Room air must not slip round the washable panel filter in front of an air shower's blower, so the filter needs a seal between its back and the ledge of its tray. From the middle of the tray, the ledge runs from an opening of 660 x 420 mm with 5 mm corners out to walls 694 x 454 mm apart; the filter is 690 x 450 mm with a rim 15 mm wide, sits 2 mm below the middle, can stand 2 mm to either side, and is held 3 mm off the ledge by a thin sheet grille that should not bow. The filter comes out every month for washing, at 15 to 35 °C, and we need 240 seals a year.

A seal that is pressed and released every month by a thin grille should be soft and spring back. I use EPDM sponge 5 mm thick, which the 3 mm gap squeezes by 40%. Its area is 684 x 444 - 660 x 420 = 26,500 mm². At about 8 kPa, the sponge's pressure at a third of squeeze, that makes 210 N, so the grille has a little more than that to hold.

The inside follows the ledge's opening, 660 x 420 mm with 5 mm corners, so no sponge hangs in the air stream. The frame is 12 mm wide. With the filter 2 mm low or 2 mm to one side, at least 10 mm of its rim still lies on the sponge, and 5 mm stays free to the tray's walls.

It is one closed frame, because joints at the corners would be leaks. The plain outline has no screw holes, and a simple knife die cuts it from sheet in one stroke. The sheet is bought with a self-adhesive back, which holds the seal on the upright ledge while the filter is out.

The model, in CadQuery:

```python
"""Prefilter gasket."""

import cadquery as cq

PANEL_R = 5  # corners of the frame, inside and outside
PREFILTER_W = 690
PREFILTER_H = 450
PREFILTER_RIM = 15
PREFILTER_LAND = 12
PREFILTER_FACE = (PREFILTER_W - 2 * PREFILTER_RIM, PREFILTER_H - 2 * PREFILTER_RIM)
GASKET_T = 5


def make_gasket(width, height, land, thickness):
    """Sponge frame round an opening"""
    opening = (
        cq.Workplane("XY")
        .rect(width, height)
        .extrude(thickness)
        .edges("|Z")
        .fillet(PANEL_R)
    )
    return (
        cq.Workplane("XY")
        .rect(width + 2 * land, height + 2 * land)
        .extrude(thickness)
        .edges("|Z")
        .fillet(PANEL_R)
        .cut(opening)
    )


result = make_gasket(*PREFILTER_FACE, PREFILTER_LAND, GASKET_T)
```
